This part hangs a wheel's gearmotor under a vehicle. Take the axle and the gearmotor's front mounting face as datum. The chassis underside lies 125 mm above the axle. It has four M10 bolts, 100 mm apart across the axle, in rows 12 and 69 mm behind the datum face, with nuts and 20 mm washers below. The gearmotor is 85 mm square and has four M6 threads on a 95 mm circle at 45 degrees, a 4 mm dowel 38 mm below the axle that stands out 5 mm, and a 59.9 mm round nose reaching 29 mm forward. The wheel's inner face is 20 mm in front of the datum, and the floor, 75 mm below the axle, pushes up with 700 N and along with up to 400 N at 42 mm in front. Wet floors; 3,000 a year; low mass matters.

The load sits outboard of every chassis bolt, so the part is a wall and a top plate tied by two deep gussets. At 3,000 a year a die casting in A380 gives all of this in one light piece.

The wall is 10 mm thick at the gearmotor's seat, which leaves 10 mm to the wheel for bolt heads and washers. Between the gussets its web is 4.5 mm, with a ring, bosses and ribs behind the seat. The gussets' edge slopes, so they deepen toward the plate.

At the top the gussets step inward to 34.5 mm from the middle. That opens a bay round each nut at 50 mm. The plate's underside has 1.2 degrees of draft, so flat lands 20.6 mm wide are milled parallel to the pads for the washers. Two raised pads keep the milled chassis face small. The 60 mm bore locates the nose, and the dowel hole fixes the angle.

The part in build123d (millimetres):

```python
"""Bracket. z runs back along the axle from the wall's front face, so the brief's datum face is at z = 10; y is up."""

import math
from functools import cache
from build123d import *

CLEAR = {1.6: 1.8, 3: 3.4, 4: 4.5, 5: 5.5, 6: 6.6, 8: 9}  # clearance holes, ISO 273
DRAFT_OUT, DRAFT_IN, DRAFT_LOW = 0.5, 1.2, 3  # long outer faces, long inner faces, low ribs and bosses
BRACKET_W, BRACKET_L, BRACKET_TOP, BRACKET_FOOT, FOOT_DROP = 120, 90, 125, -50, 3
WALL, WALL_WEB, WALL_EDGE, CORNER_R, SIDE_EDGE_R = 10, 4.5, 9, 3, 1.5
PLATE_T, PLATE_WEB, PAD_W, PAD_H, PLATE_END_R = 9.5, 6.5, 22.5, 1.2, 2
FLUTE, FLUTE_DEPTH = (35.5, 38.5), 2.8  # between gusset and lands
CHASSIS_HOLE_D, CHASSIS_SPAN, CHASSIS_ROWS = 11.5, 100, (22, 79)
LAND_W, LAND_RUN_OUT, LAND_GRIPS = 20.6, 2.5, (8.7, 7.5)  # flat lands for ISO 7089 M10 washers, and the solid plate over each row
GUSSET_T, GUSSET_NECK, GUSSET_KNEE, GUSSET_SHOULDER = 4.5, 34.5, 79, 44
GUSSET_DEPTH, GUSSET_SLOPE = 21.5, 1 / 3  # its depth at the axle, and the rise of its edge
EJECTOR_D, EJECTOR_PROUD, EJECTOR_PADS = 7.5, 2.2, [(52.5, 48), (29.5, 88)]
SEAT_RING_R, SEAT_BOSS_D, SEAT_CHAMFER, RIB_W = 35, 14, 0.6, 3.5
CAST_STOCK, PAD_STOCK = 0.5, 0.3
BRACKET_DOWEL, BRACKET_DOWEL_D = (0, -38), 4
BOLT_R = 47.5
CORNERS = [45, 135, 225, 315]
NOSE_D = 60
DOWEL_SOCKET = 5.3


def polar(r, angle):
    return r * math.cos(math.radians(angle)), r * math.sin(math.radians(angle))


def circle_of(r, angles):
    return [polar(r, a) for a in angles]


def lean(depth, angle):
    return depth * math.tan(math.radians(angle))


def corners(points, closed=True):
    """The points with their corners broken, as (u, v, radius of the arc that ends there: + anticlockwise, 0 for a line)."""
    path = []
    for k, (u, v, *broken) in enumerate(points):
        if not broken or not broken[0] or (not closed and k in (0, len(points) - 1)):
            path.append((u, v, 0))
            continue
        here = Vector(u, v)
        back, ahead = ((Vector(*points[i % len(points)][:2]) - here).normalized() for i in (k - 1, k + 1))
        radius = max(-broken[0], 0)
        reach = radius / math.tan(math.acos(back.dot(ahead)) / 2) if radius else broken[0]
        start, end = here + back * reach, here + ahead * reach
        path += [(start.X, start.Y, 0), (end.X, end.Y, math.copysign(radius, ahead.cross(back).Z))]
    return path


def outline(points, plane=Plane.XY):
    path = corners(points)
    with BuildSketch(plane) as sketch:
        with BuildLine():
            for a, b in zip(path[-1:] + path, path):
                if b[2]:
                    RadiusArc(a[:2], b[:2], -b[2])
                elif math.dist(a[:2], b[:2]) > 1e-6:
                    Line(a[:2], b[:2])
        make_face()
    return sketch.sketch


def both_sides(half):
    """A symmetric outline from its right half."""
    return half + [(-u, *rest) for u, *rest in reversed(half)]


def turned(profile, mode=Mode.ADD):
    revolve(outline(profile, Plane.XZ), Axis.Z, mode=mode)


def discs(d, places, z=0):
    with BuildSketch(Plane.XY.offset(z)) as sketch:
        with Locations(*places):
            Circle(d / 2)
    return sketch.sketch


def holes(d, places, start, end):
    extrude(discs(d, places, start), amount=end - start, mode=Mode.SUBTRACT)


def cones(d, places, start, end, draft, mode=Mode.ADD):
    """Bosses or cored holes that are d across at start and narrow toward end."""
    with Locations(*[Plane((x, y, start), z_dir=(0, 0, end - start)) for x, y in places]):
        Cone(d / 2, d / 2 - lean(abs(end - start), draft), abs(end - start), align=(Align.CENTER, Align.CENTER, Align.MIN), mode=mode)


def top_plane(height, z):
    """A level plane above the axle, with x across and y toward the wheel."""
    return Plane((0, height, z), x_dir=(1, 0, 0), z_dir=(0, 1, 0))


def gusset_edge(y):
    return GUSSET_DEPTH + GUSSET_SLOPE * y


def plate_underside(z):
    return BRACKET_TOP - PLATE_T + lean(z - WALL_EDGE, DRAFT_IN)


def pocket(points, floor, mouth, draft, radius=0):
    """The room of a drafted pocket whose floor has this outline."""
    with BuildPart() as room:
        with BuildSketch(Plane.XY.offset(mouth)):
            add(outline(points))
            offset(amount=lean(mouth - floor, draft), kind=Kind.INTERSECTION)
        extrude(amount=floor - mouth, taper=draft)
        if radius:
            fillet(room.faces().sort_by(Axis.Z)[0].edges(), radius)
    return room.part


def bracket_foot(inset):
    """The round foot of the wall, right half, from the bottom up."""
    r, bottom = BRACKET_W / 2 - inset, BRACKET_FOOT + inset
    sweep = math.degrees(math.asin((-FOOT_DROP - bottom) / r))
    x, y = polar(r, -sweep)
    return [(x, y - FOOT_DROP), (r, -FOOT_DROP - lean(r, sweep / 2), -r)]


def pair(room):
    return [room, room.mirror(Plane.YZ)]


CHASSIS_HOLES = [(side * CHASSIS_SPAN / 2, z) for side in (-1, 1) for z in CHASSIS_ROWS]


def chassis_holes(d, height):
    return top_plane(height, 0) * discs(d, [(x, -z) for x, z in CHASSIS_HOLES])


@cache
def bracket_casting():
    half, under, past = BRACKET_W / 2, BRACKET_TOP - PLATE_T, BRACKET_L + 1
    cast_top, over = BRACKET_TOP + PAD_STOCK, BRACKET_TOP + 2
    pad, seat, neck = half - PAD_W, WALL + CAST_STOCK, GUSSET_NECK - GUSSET_T - 1
    with BuildPart() as casting:
        extrude(outline(both_sides(bracket_foot(0) + [(half, over)])), amount=BRACKET_L, taper=DRAFT_OUT)
        fillet(casting.edges().filter_by(lambda e: e.length > BRACKET_TOP), CORNER_R)
        # A slide forms the top with its two pads
        top = [(pad - 0.8, BRACKET_TOP - PAD_H), (pad - 0.2, cast_top), (half + 1, cast_top), (half + 1, over + 1)]
        extrude(outline(both_sides(top)), amount=BRACKET_L, mode=Mode.SUBTRACT)
        # Room for the gearmotor between the gussets, and bays for the chassis nuts outside them
        inner = [(half - GUSSET_T, GUSSET_SHOULDER - 1.5, -28), (neck, GUSSET_KNEE - 2, -30), (neck, BRACKET_TOP - PLATE_WEB, -3)]
        add(pocket(both_sides(bracket_foot(GUSSET_T) + inner), WALL_WEB, past, DRAFT_IN, 1.5), mode=Mode.SUBTRACT)
        bay = [(half + 0.4, 20), (half + 10, 20), (half + 10, under), (GUSSET_NECK, under, -3), (GUSSET_NECK, GUSSET_KNEE, -25), (half + 0.4, GUSSET_SHOULDER + 1, -32)]
        add(pair(pocket(bay, WALL_EDGE, past, DRAFT_IN, 2.5)), mode=Mode.SUBTRACT)
        # The gussets' slanting edge
        meets = plate_underside(gusset_edge(under))
        edge = [(BRACKET_FOOT - 1, WALL), ((WALL - GUSSET_DEPTH) / GUSSET_SLOPE, WALL), (plate_underside(gusset_edge(meets)), gusset_edge(meets)),
                (plate_underside(BRACKET_L), BRACKET_L, -PLATE_END_R), (over, BRACKET_L), (over, past), (BRACKET_FOOT - 1, past)]
        extrude(outline(edge, Plane.YZ), amount=half + 1, both=True, mode=Mode.SUBTRACT)
        # Blends round the bays and along the gussets
        sides = casting.edges().filter_by(lambda e: abs(e.center().X) > half - 1.5 and e.length > 30)
        fillet(sides.filter_by(lambda e: min(abs(e.center().Z - z) for z in (WALL_EDGE, gusset_edge(e.center().Y))) < 0.01), SIDE_EDGE_R)
        # Recesses in the wall and flutes in the plate keep the sections even
        high = plate_underside(WALL_WEB) - 0.2
        recess = [(half - GUSSET_T + 1, 60, -1.5), (half - GUSSET_T + 1, high, -1.2), (GUSSET_NECK + 1.5, high, -1.2), (GUSSET_NECK + 1.5, GUSSET_KNEE + 3, -10)]
        add(pair(pocket(recess, WALL_WEB, WALL_EDGE + 5, DRAFT_IN, 0.8)), mode=Mode.SUBTRACT)
        flute = [(FLUTE[0], under - 5, -1.2), (FLUTE[1], under - 5, -1.2), (FLUTE[1], under + FLUTE_DEPTH, -1.2), (FLUTE[0], under + FLUTE_DEPTH, -1.2)]
        add(pair(pocket(flute, WALL_WEB + 1, past, 0.8, 1)), mode=Mode.SUBTRACT)
        extrude(chassis_holes(CHASSIS_HOLE_D - CAST_STOCK, cast_top), amount=-PLATE_T - 1, taper=DRAFT_LOW, mode=Mode.SUBTRACT)
        # Ejector pads on the gussets
        for x, y in EJECTOR_PADS:
            cones(EJECTOR_D, [(x, y), (-x, y)], WALL_WEB, gusset_edge(y) + EJECTOR_PROUD, DRAFT_IN)
        # Seat for the gear case: ring, bolt bosses and ribs
        with BuildSketch(Plane.XY.offset(WALL_WEB)):
            with PolarLocations(SEAT_RING_R + 11, 2):
                Rectangle(24, RIB_W + 0.5)
            with Locations((0, (SEAT_RING_R + BRACKET_TOP - PLATE_WEB) / 2)):
                Rectangle(RIB_W + 0.5, BRACKET_TOP - PLATE_WEB - SEAT_RING_R + 2)
            with PolarLocations(SEAT_RING_R + 4, 4, 45):
                Rectangle(10, RIB_W + 0.5)
        extrude(amount=WALL - WALL_WEB - 1, taper=DRAFT_LOW)
        for d, places in ((2 * SEAT_RING_R, [(0, 0)]), (SEAT_BOSS_D, circle_of(BOLT_R, CORNERS)), (9, [BRACKET_DOWEL])):
            cones(d, places, WALL_WEB, seat, DRAFT_LOW)
        for d, places in ((NOSE_D - 2 * CAST_STOCK, [(0, 0)]), (CLEAR[6] - 2 * CAST_STOCK, circle_of(BOLT_R, CORNERS))):
            cones(d, places, seat, 0, DRAFT_LOW, Mode.SUBTRACT)
    return casting.part


with BuildPart() as bracket:
    add(bracket_casting())
    # Chassis face: two pads, four holes for M10
    with BuildSketch(top_plane(BRACKET_TOP, BRACKET_L / 2)):
        Rectangle(BRACKET_W + 2, BRACKET_L + 2)
    extrude(amount=5, mode=Mode.SUBTRACT)
    extrude(chassis_holes(CHASSIS_HOLE_D, BRACKET_TOP), amount=-PLATE_T - 1, mode=Mode.SUBTRACT)
    # Lands for the nuts, parallel to the pads
    with BuildSketch(Plane.YZ.offset((CHASSIS_SPAN - LAND_W) / 2)):
        with Locations(*[(BRACKET_TOP - grip, z) for grip, z in zip(LAND_GRIPS, CHASSIS_ROWS)]):
            RectangleRounded(4 * LAND_RUN_OUT, LAND_W + 2 * LAND_RUN_OUT, LAND_RUN_OUT, align=(Align.MAX, Align.CENTER))
    add(pair(extrude(amount=LAND_W + 1, mode=Mode.PRIVATE)), mode=Mode.SUBTRACT)
    # Gearmotor face
    holes(2 * SEAT_RING_R + 16, [(0, 0)], WALL, WALL + 1)
    holes(SEAT_BOSS_D + 0.5, circle_of(BOLT_R, CORNERS), WALL, WALL + 1)
    turned([(0, -1), (NOSE_D / 2, -1), (NOSE_D / 2, WALL - SEAT_CHAMFER), (NOSE_D / 2 + SEAT_CHAMFER, WALL), (0, WALL)], Mode.SUBTRACT)
    holes(CLEAR[6], circle_of(BOLT_R, CORNERS), 0, WALL)
    holes(BRACKET_DOWEL_D + 0.1, [BRACKET_DOWEL], WALL - DOWEL_SOCKET, WALL)

result = bracket.part
```
